Four long screws hold a servo motor's aluminium housing together, and this is one of them. Measured from the spring washer that its head sits on (3.1 mm bore, 5.6 mm outside), it passes a 3.4 mm hole in the rear bracket and a 3.6 mm hole in the frame, and meets an M3 thread in the front bracket from 86.5 to 93.1 mm; round the head there is 4 mm of radius and 4.9 mm of height. It is tightened to 0.8 N m, must keep the joint closed against 250 N from belt and thrust, and sees the housing warm from 20 to 90 °C in oily air, with 240,000 needed a year.

The length follows from the stack. At 91 mm the tip enters the thread by 4.5 mm, one and a half diameters, and stays 2.1 mm short of its end.

Tightening gives about 0.8 / (0.2 x 0.003) = 1,330 N, five times the working load. Aluminium outgrows steel by 11e-6 x 70 x 86.5 = 0.067 mm when hot, which adds at most 1,120 N. That makes 490 MPa on the thread's stress area of 5.0 mm². Bolt steel 23MnB4, quenched and tempered to class 10.9, yields at 940 MPa.

Stock screws of this size are not made so long, so it is cold-headed to order, with a rolled thread and zinc plating against the damp. The head is 5.5 mm across and 3 mm high, which covers the washer's bore and fits the room. It has a 2.5 mm hexagon socket, 1.5 mm deep, and a straight knurl of 24 grooves for starting it by hand.

The part in build123d (millimetres):

```python
"""Tie screw."""

from build123d import *

TIE_SCREW_L = 91


def outline_of(points):
    """A flat outline through (x, y) or (x, y, corner radius)."""
    with BuildSketch() as outline:
        Polygon(*[p[:2] for p in points], align=None)
        for x, y, r in (p for p in points if len(p) == 3):
            fillet(outline.vertices().sort_by_distance((x, y, 0))[0], r)
    face = outline.face()
    return face if face.normal_at().Z > 0 else -face


def revolved(points):
    """A round body about z through (r, z) or (r, z, corner radius)."""
    with BuildPart() as body:
        revolve(Plane.XZ * outline_of(points), Axis.Z)
    return body.part


TIE_HEAD_D, TIE_HEAD_H, TIE_KEY, TIE_SOCKET, TIE_THREAD = 5.5, 3, 2.5, 1.5, 18  # ISO 4762 head; longer than stock screws
TIE_KNURLS, TIE_KNURL, TIE_KNURL_SPAN = 24, 0.08, (0.4, 2.7)


def tie_screw_profile(threaded=3):
    r, tip, t = 3 / 2, -TIE_SCREW_L, threaded / 2
    shank = [(t, tip + TIE_THREAD), (r, tip + TIE_THREAD + 0.5)] if t < r else []
    return [(0, tip), (t - 0.3, tip), (t, tip + 0.3), *shank, (r, -0.1), (r + 0.1, 0), (TIE_HEAD_D / 2, 0), (TIE_HEAD_D / 2, TIE_HEAD_H - 0.3), (TIE_HEAD_D / 2 - 0.3, TIE_HEAD_H), (0, TIE_HEAD_H)]


with BuildPart() as screw:
    add(revolved(tie_screw_profile()))
    with BuildSketch(Plane.XY.offset(TIE_HEAD_H)):
        RegularPolygon(TIE_KEY / 2, 6, major_radius=False)
    extrude(amount=-TIE_SOCKET, mode=Mode.SUBTRACT)
    with BuildSketch(Plane.XY.offset(TIE_KNURL_SPAN[0])):  # straight knurl
        with PolarLocations(TIE_HEAD_D / 2 + TIE_KNURL, TIE_KNURLS):
            RegularPolygon(2 * TIE_KNURL, 4)
    extrude(amount=TIE_HEAD_H, mode=Mode.SUBTRACT)

result = screw.part
```
